Two camera lenses on a robotic mower look out through one clear cover, which we buy or make 30,000 times a year. It lies in a recess of the housing, 103 × 32 mm with 5 mm corners and at least 5 mm deep. From the middle of the recess's floor, the lenses are 30 mm to either side, behind 18 mm holes, and end 1 mm below the floor. Two screw wells, about 7 mm wide, open at 45.5 mm to either side and must be covered too. Wet twigs and thrown grit will hit it, and water must not pass it. The two images are compared for distance, so the cover may not distort one against the other.

Grit and twigs rule out glass and acrylic, which chip or crack, so the window is clear polycarbonate. Left bare, polycarbonate is soft, so grit and wiping would scratch it and haze the images, and sunlight would yellow it. The window is therefore of a UV-stabilised grade, with a clear hard coat on the outer face, as on car headlamps. The coat goes on after moulding, evenly and without runs before the lenses. The inner face is masked meanwhile, so that the adhesive grips bare polycarbonate. At about 0.01 mm, the coat doesn't change the fit.

It is a plain flat plate, 1.5 mm thick all over. Even thickness matters most here: a wedge or a rib would shift one image against the other and give a false distance. It is injection moulded through a wide gate at one end, beyond the lenses, so that the flow is calm where the cameras look.

One plate spans both lenses and both screw wells. At 102.6 × 31.6 mm it has 0.2 mm of play all round in the recess, room for adhesive. Beyond each screw well about 2.5 mm of floor remains as a bonding land, and above and below the lens holes it is more than 6 mm. The bond holds the window and seals it, with no screws or clips to crowd the view.

The model, in CadQuery:

```python
"""Clear window over both lenses. x runs along it, y up, and z outward from the recess's floor, whose middle is at x = 0, y = 42.5."""

from math import atan2, degrees
import cadquery as cq

POD_WINDOW = (
    cq.Sketch()
    .rect(103 - 2 * 0.2, 32 - 2 * 0.2)
    .vertices()
    .fillet(5 - 0.2)
    .reset()
)

# UV-stabilised clear PC; hard coat on the outer face (z = 1.5) only, as the inner one is bonded
window = (
    cq.Workplane("XY", origin=(0, 42.5, 0))
    .placeSketch(POD_WINDOW)
    .extrude(1.5, taper=degrees(atan2(0.25 - 0.2, 1.5)))
)

result = window
```
